The outer shell of a robotic mower floats so that sensors can feel a bump or a lift. Four of these supports carry it. Heights are in mm from the underside of the bracket floor.

- Bracket: floor 3 thick, hole Ø12; side wall 11.5 from the axis up to 21
- Shell's stud: ball Ø8 centred at 47, neck Ø5, collar Ø10 with its underside at 57
- A plug, Ø8.6 x 9 with an Ø11 head, can be pushed in from below
- All four together give 5.5 sideways under 40 N or less, then return
- Lifted, the shell rises about 4 and is then held
- Shell pushed on by hand, removable for service
- Sun, rain, frost; 80,000 a year

One rubber column can be spring, joint and catch at once, which spares pivots and return springs. Chloroprene of 80 Shore A stands weather and is firm enough to carry the shell upright.

The column tapers from 19.8 to 17.2 mm outside, round a bore of 8.4 to 8.1 mm. I expect the four to give about 5 N a millimetre, so 28 N at full travel; first parts must confirm it.

The stud's collar rests on the head at 57 mm and carries the weight. Inside the head the bore narrows to a throat of 5.8 mm. The 8 mm ball snaps through with an estimated 80 N, then has 4 mm of free rise before the throat catches it.

The foot is a bead 15.2 mm across, with a tapered nose, buttoned through the 12 mm hole. Alone it could fold and pull out, so the bore runs right through and the plug fills it.

The model, in CadQuery:

```python
"""Shell post. A rubber column of 80 Shore A: its foot buttons into a bracket, and a ball stud snaps through its throat with about 80 N. The four give the shell about 5 N a mm.
The stud's collar rests on its head; the ball rises 4 mm before the throat catches it, so that the mower's sensors feel a lift.
BRACKET_Z, POST_TOP, STUD_BALL and POST_CATCH are heights over the ground; the post itself is drawn from the underside of the bracket floor."""

import math
import cadquery as cq

WALL = 3
BRACKET_Z = 113
POST_TOP = 170
POST_HOLE = 12
POST_THROAT = 5.8
POST_CORE = 8.4
STUD_BALL = 160
SHELL_RISE = 4
STUD_D = 8
POST_CATCH = STUD_BALL + SHELL_RISE + math.sqrt(STUD_D ** 2 - POST_THROAT ** 2) / 2

top, catch, neck, throat, core = POST_TOP - BRACKET_Z, POST_CATCH - BRACKET_Z, POST_HOLE / 2, POST_THROAT / 2, POST_CORE / 2
foot = [(core, -4), (5.6, -4), (neck + 1.6, -1.2), (neck + 1.6, 0), (neck, 0), (neck, WALL)]
head = [(8.6, top - 1.5), (5, top), (throat + 1, top), (throat, top - 1.2), (throat, catch), (STUD_D / 2 + 0.05, catch - 0.8)]
post = (
    cq.Workplane("XZ")
    .polyline([*foot, (9.9, WALL), *head])
    .close()
    .revolve(360, (0, 0, 0), (0, 1, 0))
)

result = post
```
